The last turning piece of a robot's wrist, to which users bolt their tools.

- Tool side: ISO 9409-1-31.5-4-M5, with a 40 h8 pilot, a 20 H7 recess, four M5 on a 31.5 mm circle and a 5 mm pin at 0°, 15.75 mm out.
- Robot side: a reducer output of 44 mm diameter, which stands 2 mm out of a fixed 49 mm body. It has M4 threads at 90°, 180° and 270° on a 30 mm circle. At 0°, 15.75 mm out, a 5 mm dowel stands 15 mm proud.
- The tool face lies 9 mm in front of the output's face.
- Torque: 30 N m at peak. Bending: 219 N, 137 mm in front of the tool face.
- Tools are changed often, in a wet workshop.
- A mark must show the zero position, where it meets a 2.2 mm notch at 90° in the edge of the reducer's fixed 62 mm flange.
- 600 a year.

Tools go on and off for years, so threads and pilot are cut in steel, which wears less than aluminium. Blackened C45 would be cheaper, but blackening keeps rust off only while it is oiled, and a wet workshop washes the oil away, so pilot and threads would rust and tools would stick. So the steel is stainless 1.4057, bought quenched and tempered. It is turned in two chuckings, drilled on the mill and left bare, so no coating upsets the fits. Stainless screws can seize in stainless threads, so a tool that comes with them has them greased.

A 44 mm socket, 1.5 mm deep, centres it on the output and stops 0.5 mm short of the fixed body. The rim is 49 mm across, flush with that body. In front stands the 40 mm pilot, 5 mm high, and the 20 mm recess goes right through.

Three M4 screws hold it, in 7.5 mm counterbores that leave 1.25 mm of wall toward both recess and pilot. The dowel passes through a reamed hole and stands 6 mm out as the tool's pin, so one pin clocks both joints. At 30 N m it takes 1.9 kN, or 97 MPa in shear. The M5 threads run through the full 9 mm. A small groove in the rim's shoulder is the zero mark.

The model, in FreeCAD:

```python
"""Tool flange, of stainless steel 1.4057, quenched and tempered, left bare."""

import math
import FreeCAD as App
import Part
from FreeCAD import Vector

UP = Vector(0, 0, 1)
WRIST = 80
CLEAR = {3: 3.4, 4: 4.5, 5: 5.5, 6: 6.6, 8: 9, 10: 11}
LEAD_IN = 0.5
MARK_W = 2.2
J6_OUTZ, J6_OUTD, J6_OPCD, J6_RISE = 19, 44, 30, 2
BODY_GAP = 0.5
WRIST_NOSE = 52
FLANGE_PCD, FLANGE_PILOT, FLANGE_RECESS, FLANGE_PIN = 31.5, 40, 20, 5  # ISO 9409-1-31.5-4-M5
FLANGE_T = WRIST - WRIST_NOSE - J6_OUTZ


def turned(profile):
    """A profile (radius, z) revolved about z."""
    points = [Vector(r, 0, z) for r, z in profile]
    face = Part.Face(Part.makePolygon(points + points[:1]))
    return face.revolve(Vector(0, 0, 0), UP, 360)


def ring(centre, pcd, n, start=None):
    turns = [math.radians((180 / n if start is None else start) + 360 * k / n) for k in range(n)]
    return [centre + Vector(pcd / 2 * math.cos(t), pcd / 2 * math.sin(t), 0) for t in turns]


def holes(d, depth, points):
    return [Part.makeCylinder(d / 2, depth, point, -UP) for point in points]


def zero_mark(start, length, depth, width=MARK_W):
    """A groove whose floor runs from start along y."""
    r = width / 2
    a, b = start + Vector(r, r, 0), start + Vector(r, length, 0)
    c, d = start + Vector(-r, length, 0), start + Vector(-r, r, 0)
    outline = Part.Wire([
        Part.LineSegment(a, b).toShape(),
        Part.Arc(b, start + Vector(0, length + r, 0), c).toShape(),
        Part.LineSegment(c, d).toShape(),
        Part.Arc(d, start, a).toShape(),
    ])
    return Part.Face(outline).extrude(UP * depth)


TOP = Vector(0, 0, FLANGE_T)
PIN_SPOT = Vector(FLANGE_PCD / 2, 0, FLANGE_T)
FLANGE_SCREWS = ring(TOP, J6_OPCD, 4, 0)[1:]
FLANGE_RIM, FLANGE_SKIRT = J6_OUTD / 2 + 2.5, J6_RISE - BODY_GAP

# two profiles (radius, z), each from the low end up
outside = [(FLANGE_RIM, -FLANGE_SKIRT), (FLANGE_RIM, FLANGE_T - 5), (FLANGE_PILOT / 2 - 0.01, FLANGE_T - 5),
           (FLANGE_PILOT / 2 - 0.01, FLANGE_T - LEAD_IN), (FLANGE_PILOT / 2 - LEAD_IN, FLANGE_T)]
inside = [(J6_OUTD / 2, -FLANGE_SKIRT), (J6_OUTD / 2, 0), (FLANGE_RECESS / 2, 0), (FLANGE_RECESS / 2, FLANGE_T - LEAD_IN),
          (FLANGE_RECESS / 2 + LEAD_IN, FLANGE_T)]

cuts = holes(7.5, 4.5, FLANGE_SCREWS)  # counterbores
cuts += holes(CLEAR[4], FLANGE_T + 0.5, FLANGE_SCREWS)  # output screws
cuts += holes(5, FLANGE_T + 2, ring(TOP, FLANGE_PCD, 4))  # tool threads
cuts += holes(FLANGE_PIN, FLANGE_T + 0.5, [PIN_SPOT])  # pin hole
cuts.append(zero_mark(Vector(0, FLANGE_RIM - 2, FLANGE_T - 6), 3, 1))

result = turned(outside + inside[::-1])
for cut in cuts:
    result = result.cut(cut)
Part.show(result)
```
